Each track of a small indoor robot is a loop of 68 of these, 42 mm wide at a pitch of 9.65 mm under tension, so 408,000 are needed a year. Neighbours are joined by a steel pin, 1.2 mm across and 41.6 mm long, with a 1.5 mm knurl on its last 3.2 mm that must grip one link while the other swings at least 27 degrees inward. The loop runs on wheels 38 mm across and 10 mm wide along its middle, which have to keep it from wandering off. Two toothed discs, 2 mm thick and 20 mm apart between centres, drive it; their teeth are 3.8 mm wide at a root radius of 24 mm, 2.8 mm at the 27 mm tip, and 17 in number. The pull reaches 35 N, on carpet, mats and hard floors.

The hinge rubs dry on steel, and plain PA6 is tough and wears well there. The count calls for moulding: the tool parts on the plane of the pins, and a side core from each edge forms half of both bores. At y = ±2.6 and ±16.8 mm two webs of the link lie side by side, and there they are joined, from x = 3.9 to 7.65 mm and z = -1.7 to 0.3 mm. If the knuckles' side play ran on between them, it would leave four slots only 0.3 mm wide, 3.75 mm long and 2 mm deep, and the thin steel fins that form these would bend or break in such numbers. The hinge doesn't need them, as the neighbour's knuckles lie beyond the joined webs.

Nine knuckles interleave. Four of them turn on the neighbour's pin, 18.4 mm in all, so 35 N presses with only 1.6 MPa. That bore is 1.4 mm and runs free; the other is 1.3 mm, and its outer knuckle grips the knurl. The bores lie 9.5 mm apart, because tension pulls each pin to the far walls and makes the pitch 9.65 mm.

Two horns 6.5 mm high stand 11 mm apart and guide the 10 mm wheel. Outside each, a shortened knuckle web leaves the opening for a tooth. A cross rib stands 3.8 mm above the pin line for grip on carpet, and six gussets brace it.

CAD program (FreeCAD, mm):

```python
"""Track link."""

import math

import FreeCAD as App
import Part
from FreeCAD import Vector

SIDES = -1, 1
PITCH = 9.65
TRACK_W = 42
KNUCKLE_R = 1.7
LANE_EDGES = (2.6, 8, 12.4, 16.8)  # nine interleaved knuckles
HINGE_PLAY = 0.3
SPINE_X = (KNUCKLE_R + HINGE_PLAY, 3.9)
WEB_TOP = 0.3
RIB_TOP, RIB_HALF, RIB_CREST = 3.8, 15.5, 1.3
GUSSET_Y, GUSSET_W, GUSSET_TOE = (1.9, 7.3, 13.1), 1, 7
HORN_Y, HORN_H = 5.5, 6.5
HORN_BASE, HORN_TIP = (4.4, 2.3), (2.8, 1.3)
DIMPLE_D, DIMPLE_DEPTH = 2.2, 0.3
WINDOW_X = 6.1  # where a sprocket tooth enters, between the spine and the next link's knuckle
PIN_SEAT, PIN_BORE = 1.3, 1.4  # of the link's own pin, and of the next link's
PIN_D = 1.2
SEAT_X, BORE_X = (PIN_SEAT - PIN_D) / 2, PITCH - (PIN_BORE - PIN_D) / 2
LINK_BORES = ((SEAT_X, PIN_SEAT), (BORE_X, PIN_BORE))
PIN_LEAD = 0.25  # at both mouths of the seat


def rectangle(x, y, z, length, width):
    """A horizontal rectangular wire centred on (x, y, z)."""
    x0, x1 = x - length / 2, x + length / 2
    y0, y1 = y - width / 2, y + width / 2
    return Part.makePolygon([Vector(x0, y0, z), Vector(x1, y0, z), Vector(x1, y1, z), Vector(x0, y1, z), Vector(x0, y0, z)])


def lane_face(pin_x, tail_x, y):
    """A knuckle about pin_x and the web that runs from it to tail_x, as a face at y."""
    side = 1 if tail_x > pin_x else -1
    bottom = Vector(pin_x, y, -KNUCKLE_R)
    top = Vector(pin_x + side * math.sqrt(KNUCKLE_R**2 - WEB_TOP**2), y, WEB_TOP)
    knuckle = Part.Arc(bottom, Vector(pin_x - side * KNUCKLE_R, y, 0), top).toShape()
    web = Part.makePolygon([top, Vector(tail_x, y, WEB_TOP), Vector(tail_x, y, -KNUCKLE_R), bottom])
    return Part.Face(Part.Wire([knuckle] + web.Edges))


edges, gap = (0, *LANE_EDGES, TRACK_W / 2 + HINGE_PLAY / 2), HINGE_PLAY / 2
web_end, spine_mid, spine_w = PITCH - SPINE_X[0], sum(SPINE_X) / 2, SPINE_X[1] - SPINE_X[0]
lanes = ((0, web_end), (PITCH, SPINE_X[0]), (0, SPINE_X[1]), (PITCH, SPINE_X[0]), (0, web_end))  # the short one leaves the tooth's window

solids = []
for (pin_x, tail_x), y0, y1 in zip(lanes, edges, edges[1:]):
    start = y0 + gap if y0 else gap - y1  # the middle lane lies across the centre
    solids.append(lane_face(pin_x, tail_x, start).extrude(Vector(0, y1 - gap - start, 0)))
solids.append(Part.makeBox(spine_w, TRACK_W, 2 * KNUCKLE_R, Vector(SPINE_X[0], -TRACK_W / 2, -KNUCKLE_R)))
for y in (LANE_EDGES[0], LANE_EDGES[-1]):  # joins webs that lie side by side: a slot there would need a thin steel fin in the mould
    solids.append(Part.makeBox(web_end - spine_mid, 2 * HINGE_PLAY, WEB_TOP + KNUCKLE_R, Vector(spine_mid, y - HINGE_PLAY, -KNUCKLE_R)))
for y in GUSSET_Y:
    corners = [(spine_mid, 0), (GUSSET_TOE, 0), (GUSSET_TOE, WEB_TOP), (spine_mid + RIB_CREST / 2, RIB_TOP - 0.3), (spine_mid, RIB_TOP - 0.3)]
    gusset = Part.makePolygon([Vector(x, y - GUSSET_W / 2, z) for x, z in corners + corners[:1]])
    solids.append(Part.Face(gusset).extrude(Vector(0, GUSSET_W, 0)))
horn_mid = HORN_Y + HORN_BASE[1] / 2
horn = [rectangle(WINDOW_X, horn_mid, z, *size) for z, size in ((-KNUCKLE_R, HORN_BASE), (-KNUCKLE_R - HORN_H, HORN_TIP))]  # guide horn
solids.append(Part.makeLoft(horn, True))
link = solids[0].multiFuse(solids[1:]).removeSplitter()

dimple_y = (LANE_EDGES[-1] + TRACK_W / 2) / 2
link = link.cut(Part.makeCylinder(DIMPLE_D / 2, DIMPLE_DEPTH, Vector(WINDOW_X - 1, dimple_y, -KNUCKLE_R)))
link = link.fuse(link.mirror(Vector(0, 0, 0), Vector(0, 1, 0))).removeSplitter()

rib = [rectangle(spine_mid, 0, z, width, 2 * half) for z, width, half in ((KNUCKLE_R, spine_w, RIB_HALF), (RIB_TOP, RIB_CREST, RIB_HALF - 1.5))]  # cross rib
link = link.fuse(Part.makeLoft(rib, True)).removeSplitter()

for x, bore in LINK_BORES:
    link = link.cut(Part.makeCylinder(bore / 2, TRACK_W, Vector(x, -TRACK_W / 2, 0), Vector(0, 1, 0)))
for s in SIDES:
    link = link.cut(Part.makeCone(PIN_SEAT / 2, PIN_SEAT / 2 + PIN_LEAD, PIN_LEAD, Vector(SEAT_X, s * (TRACK_W / 2 - PIN_LEAD), 0), Vector(0, s, 0)))

result = link
Part.show(result)
```
